Inside a serving robot's base, each drive wheel rises through an opening in the chassis plate. Design the cover that keeps its dirt and water from the electronics. The datum is the plate's top face, with x and y from the cover's middle, over the axle.

- Opening: x −40 to 36, y ±81.
- Tyre: 160 mm diameter, x −10 to 32, its top 47 mm above the plate at rest and 57 mm at full travel. Hub and brake lie between x = −37 and 34.
- M4 studs stand at (0, ±102).
- Nuts 8.7 mm across and 2 mm high stand on the plate at (±22, ±104).
- On the left cover only, a bracket with a motor driver, 0.6 kg together, is screwed on top with M4 at (−17, ±45).
- The robot's side wall is at x = 48.8; a post begins at y = 127. A tab of the wall, 3 mm thick, lies on the plate from x = 26.8 outward and begins at y = −113. On the right the cover is turned half round, so post and tab change ends.

The same cover is used left and right, 600 a year.

This is a five-sided pan with two feet. I make it from 1.5 mm 5052-H32 sheet, which folds well and needs no coating against splashes. Laser cutting and straight bends avoid a drawing tool.

The pan is 172 x 84 mm outside and 62 mm high. Its roof's underside is at 60.5 mm, so the tyre keeps 3.5 mm at full travel. The long sides stand on the plate. The ends turn outward into feet reaching y = ±112, 1 mm short of the wall's tab, with 5.5 mm holes over the M4 studs, which leave play for folding errors. An M4 nut would bear on only 0.2 mm round such a hole, so each gets a 9 mm washer. Holes of 10.7 mm let the feet lie flat round the nuts.

Sides and ends meet at the corners with slits of about 0.3 mm, and the bends leave an opening of about 3 mm at the top of each and a smaller one at the plate. I leave them unwelded; a splash test must show whether they, and the long sides' lower edges, need sealer. Two 5.4 mm holes in the roof take pressed-in M4 nuts for the bracket. Every cover has them, so there is only one version. The nuts must have closed ends, or water would come up through their threads in the right cover, which has no bracket. Such nuts, 6.4 mm across and 10 mm high, hang lower than the tyre's top at full travel, but 3.8 mm to the side of it.

The model, in build123d:

```python
"""Wheel arch."""

from functools import cache
from build123d import *

PLATE = 3
CLEAR = {3: 3.4, 4: 4.5, 5: 5.5, 6: 6.6}
CLINCH = {3: (4.2, 6.3, 1.5), 4: (5.4, 7.9, 2), 5: (6.4, 8.7, 2), 6: (8.7, 11, 4)}  # self-clinching nuts: hole, body, height
SEAM = 0.1  # each wall's edge stops twice this short of the next wall's inner face
BASE_Z = 110
FLOOR_Z = BASE_Z + PLATE  # top of the chassis plate
HOUSING_SCREWS = [(x, y) for x in (108, 152) for y in (-104, 104)]
ARCH, ARCH_X, ARCH_Z, ARCH_T, ARCH_FOOT, ARCH_STUD_Y = (84, 172), 130, 175, 1.5, 26, 102
BRACKET_SCREWS = [(113, -45), (113, 45)]
DOWN = (0, 0, -1)


def rectangle(a, b):
    """The corners, in their order round it."""
    return [(-a / 2, -b / 2), (a / 2, -b / 2), (a / 2, b / 2), (-a / 2, b / 2)]


ARCH_STUDS = [(ARCH_X, -ARCH_STUD_Y), (ARCH_X, ARCH_STUD_Y)]


def holes(d, points, plane=Plane.XY, depth=60):
    """Round holes through whatever lies within depth of the plane."""
    with Locations(*[plane.location * Pos(*p) for p in points]):
        Cylinder(d / 2, 2 * depth, mode=Mode.SUBTRACT)


def rounded(points, radii):
    """A flat outline with a radius (or 0) at each corner."""
    face = Face(Wire.make_polygon(points))
    for point, r in zip(points, radii):
        if r:
            face = face.fillet_2d(r, [face.vertices().sort_by_distance(point)[0]])
    return face if face.normal_at().Z > 0 else -face


def fold(sheet, start, end, angle, t, r):
    """Adds a bend upward from the edge start-end of a flat, whose metal lies right of that edge. Gives the flange's plane: x along the edge, y away from the bend."""
    a, b = sheet.from_local_coords((*start, 0)), sheet.from_local_coords((*end, 0))
    edge = Plane(a, b - a, sheet.z_dir)
    axis = Axis(a + edge.z_dir * (r + t), edge.x_dir)
    revolve(Face(Wire.make_polygon([a, b, b + edge.z_dir * t, a + edge.z_dir * t])), axis, angle)
    return Plane(edge.location * Pos(0, 0, r + t) * Rot(angle, 0, 0) * Pos(0, 0, -r - t))


def flange(plane, points, t):
    extrude(plane * rounded(points, [0] * len(points)), t, plane.z_dir)


def other_face(sheet, t):
    """The plane of a flange's far face, for a bend the other way; its y runs toward the last bend."""
    return Plane(sheet.origin + sheet.z_dir * t, sheet.x_dir, -sheet.z_dir)


@cache
def make_wheel_arch():
    """A pan over the wheel, which shuts it off from the electrics."""
    t, bend, height = ARCH_T, 2 * ARCH_T, ARCH_Z - FLOOR_Z
    x, y, lap = ARCH[0] / 2 - bend, ARCH[1] / 2 - bend, ARCH_T - 2 * SEAM
    top = Plane((0, 0, height), (1, 0, 0), DOWN)
    with BuildPart() as arch:
        flange(top, rectangle(2 * x, 2 * y), t)
        side = fold(top, (x, y), (x, -y), 90, t, t)
        flange(side, [(-lap, 0), (2 * y + lap, 0), (2 * y + lap, height - bend), (-lap, height - bend)], t)
        mirror(about=Plane.YZ)
        end, wall = fold(top, (-x, y), (x, y), 90, t, t), height - 2 * bend
        flange(end, [(-lap, 0), (2 * x + lap, 0), (2 * x + lap, wall), (-lap, wall)], t)
        foot = fold(other_face(end, t), (2 * x + lap, -wall), (-lap, -wall), 90, t, t)
        flange(foot, [(0, 0), (2 * (x + lap), 0), (2 * (x + lap), ARCH_FOOT - t), (0, ARCH_FOOT - t)], t)
        mirror(about=Plane.XZ)
        holes(CLEAR[5], [(0, y) for _, y in ARCH_STUDS])
        holes(CLINCH[5][1] + 2, [(x - ARCH_X, y) for x, y in HOUSING_SCREWS])
        holes(CLINCH[4][0], [(x - ARCH_X, y) for x, y in BRACKET_SCREWS], top, bend)
    return arch.part


result = make_wheel_arch()
```
